A taping machine for electronic parts sets its track width with two Tr8 × 4 lead screws across its deck. This block carries the rear end of one screw, and the fixed rear rail rests on it. Sizes in mm.

- Screw: axis 13 above the deck. Its journal of 6 runs right through the block. Its shoulder of 8 lies level with the rail's front face and bears on a 686 bearing (6 × 13 × 5, inner ring 8.2 outside).
- Rail: 20 deep, with a notch 28.2 wide whose roof is 11.5 above the axis. Two M4 screws pass from the rail into the deck, 10 to either side of the axis, at half the rail's depth.
- Thrust: 20 N on a handle of radius 26, geared 2:1, gives 0.26 N m. Without friction that is 2π × 0.26 / 0.004 = 408 N toward the rear.
- Tape pockets pass in front, so nothing may project beyond the rail's front face.
- Quantity: 240 a year.

The block has to hold a bearing against 408 N and carry the rail at a set height. It is milled from 6061-T6 bar and anodised, which suits 240 a year without tooling.

It measures 28 × 20 × 24.5. The width leaves 0.1 on each side in the rail's notch, and the height fills the space from deck to notch roof, so the two M4 screws clamp rail, block and deck together. Their 4.5 holes keep 1.75 of metal outside them.

The bearing's seat is 5 deep and opens to the front, toward the screw's shoulder. Thrust therefore pushes the bearing against the seat's bottom and cannot push it out. Behind the seat a hole of 10 runs through. It clears the inner ring by 0.9 all round and leaves a ledge 1.5 wide under the outer ring: 408 N / 54 mm² = 7.6 MPa.

The seat is bored to 12.99 for a light grip on the bearing, with a 0.4 chamfer to start it straight.

CAD program (CadQuery, mm):

```python
"""Rear bearing block."""

import cadquery as cq

CLEAR = {3: 3.4, 4: 4.5, 5: 5.5, 6: 6.6}  # ISO 273 clearance holes
GRIP = 0.01  # comes off a bore that holds a bearing
LEAD_IN = 0.4  # chamfer at the mouth of a bearing's or bush's seat
BEARINGS = {"6001": (12, 28, 8, 17.1), "6902": (15, 28, 7, 19.2), "698": (8, 19, 6, 11.5), "686": (6, 13, 5, 8.2),  # bore, outside, width, inner ring
            "695": (5, 13, 4, 7.6), "623": (3, 10, 4, 5.2)}
DECK_Z = 110
RAIL = 20
RAIL_Z = 126
SCREW_Z = 123
BLOCK_W, BLOCK_HOLES, NOTCH_H = 28, 20, 8.5


def screw_block(length, top):
    """A block that stands on the deck round a width screw, which lies on z."""
    body = (
        cq.Workplane("XY")
        .box(BLOCK_W, top - DECK_Z, length, centered=(True, False, False))
        .translate((0, DECK_Z - SCREW_Z, 0))
    )
    holes = (
        cq.Workplane("XZ", origin=(0, top - SCREW_Z, length / 2))
        .pushPoints([(-BLOCK_HOLES / 2, 0), (BLOCK_HOLES / 2, 0)])
        .circle(CLEAR[4] / 2)
        .extrude(top - DECK_Z)
    )
    return body.cut(holes)


_, d, width, _ = BEARINGS["686"]
piece = (
    screw_block(RAIL, RAIL_Z + NOTCH_H)
    .faces(">Z")
    .workplane(origin=(0, 0, RAIL))
    .cboreHole(d - 3, d - GRIP, width)
    .faces(">Z")
    .edges("%CIRCLE")
    .chamfer(LEAD_IN)
)

result = piece
```
